Your part closes and opens the sliding jaw of a small drill vise.

All lengths run from the jaw's back face, along the screw's axis. In the jaw is a flat-bottomed hole, 10.5 mm across and 11 mm deep. A 3 mm pin crosses it 5 mm deep, with its centre 5 mm off the axis, for pulling the jaw back. The vise's body has a Tr14 x 3 thread in a boss 19 mm long. Its near face is 15 mm away with the jaw fully open, and its far face is 114 mm away with the jaw shut.

A folding handle joins the outer end. Its tongue is 4.8 mm thick and turns on a 4 mm cross pin; it needs 6.5 mm of room round that pin. Clamping force is 2,000 N, at about 4 N m. Chips and thin grease. Make 10,000 a year.

Pushing and pulling are kept apart. The flat tip bears on the hole's floor, and the pin only draws the jaw back.

The spigot is 10.3 mm thick. A groove 5 mm wide and 6.6 mm across at its floor lets the 3 mm pin in, with spare width for wear at the tip. All the thrust passes this neck: 2,000 N on 34 mm² is 58 MPa. The tip itself presses with about 27 MPa.

The thread must serve from 15 to 114 mm, so I cut it from 4 to 124 mm. The end, at 142 mm, has a fork 5 mm wide and 13 mm deep for the tongue. The cross hole lies 5 mm from the end, which leaves 8 mm behind it for the tongue to swing.

At these stresses free-cutting steel is enough, and it turns and threads cleanly from bar. Zinc plating keeps rust off.

CAD program (CadQuery, mm):

```python
"""Vise screw. Tr14 x 3. Its flat, greased tip pushes the jaw. Origin: where the spigot enters the jaw."""

from math import radians, tan
import cadquery as cq

PLAY = 0.05
CHAMFER = 1
VISE_SCREW_D = 14
VISE_LEAD = 3
VISE_SCREW_L, VISE_THREAD, VISE_SPIGOT, VISE_TIP_EDGE = 142, (4, 124), (10.5, 11), 0.3
VISE_GROOVE = 4.5
SCREW_GAP = (10.6, 1)
VISE_NECK = (6.6, 5)
VISE_FORK = (5, 13)
VISE_PIN_D = 4
VISE_PIN_IN = 5


def helical_groove(body, section, radius, lead, turns):
    """Cuts a thread along z, turn by turn, from its (radius, z) section."""
    middle = sum(z for _, z in section) / len(section)
    helix = cq.Wire.makeHelix(lead, lead, radius, center=cq.Vector(0, 0, middle))
    turn = cq.Workplane("XZ").polyline(section).close().sweep(helix, isFrenet=True)
    for k in range(turns):
        body = body.cut(turn.translate((0, 0, k * lead)))
    return body


def trapezoid_gap(floor_d, floor_w, mouth_d, middle):
    """The groove of a 30 degree thread, as (radius, z) points."""
    mouth_w = floor_w + abs(mouth_d - floor_d) * tan(radians(15))
    return [(d / 2, middle + w / 2) for d, w in ((floor_d, -floor_w), (mouth_d, -mouth_w), (mouth_d, mouth_w), (floor_d, floor_w))]


def vise_spigot():
    """The (radius, z) corners of the screw from its tip to its thread."""
    r, tip = VISE_SPIGOT[0] / 2 - 2 * PLAY, -VISE_SPIGOT[1]
    return [(r - VISE_TIP_EDGE, tip), (r, tip + VISE_TIP_EDGE), (r, VISE_THREAD[0]), (VISE_SCREW_D / 2, VISE_THREAD[0])]


r, spigot_l, (neck_d, neck_w) = VISE_SCREW_D / 2, VISE_SPIGOT[1], VISE_NECK
start, end = VISE_THREAD[0] - 2 * VISE_LEAD, VISE_THREAD[1]
gap = trapezoid_gap(*SCREW_GAP, VISE_SCREW_D + 0.4, start)

screw = (
    cq.Workplane("XZ")
    .polyline([(0, -spigot_l), *vise_spigot(), (r, VISE_SCREW_L - CHAMFER), (r - CHAMFER, VISE_SCREW_L), (0, VISE_SCREW_L)])
    .close()
    .revolve(360, (0, 0, 0), (0, 1, 0))
)
screw = helical_groove(screw, gap, r, VISE_LEAD, (end - start) // VISE_LEAD)

neck = (
    cq.Workplane("XY", origin=(0, 0, -VISE_GROOVE - neck_w / 2))
    .circle(r)
    .circle(neck_d / 2)
    .extrude(neck_w)
)
fork = (
    cq.Workplane("XY", origin=(0, 0, VISE_SCREW_L - VISE_FORK[1]))
    .rect(VISE_FORK[0], VISE_SCREW_D)
    .extrude(VISE_FORK[1])
)
pin_hole = (
    cq.Workplane("YZ", origin=(-r, 0, VISE_SCREW_L - VISE_PIN_IN))
    .circle(VISE_PIN_D / 2)
    .extrude(VISE_SCREW_D)
)

result = screw.cut(neck).cut(fork).cut(pin_hole)
```
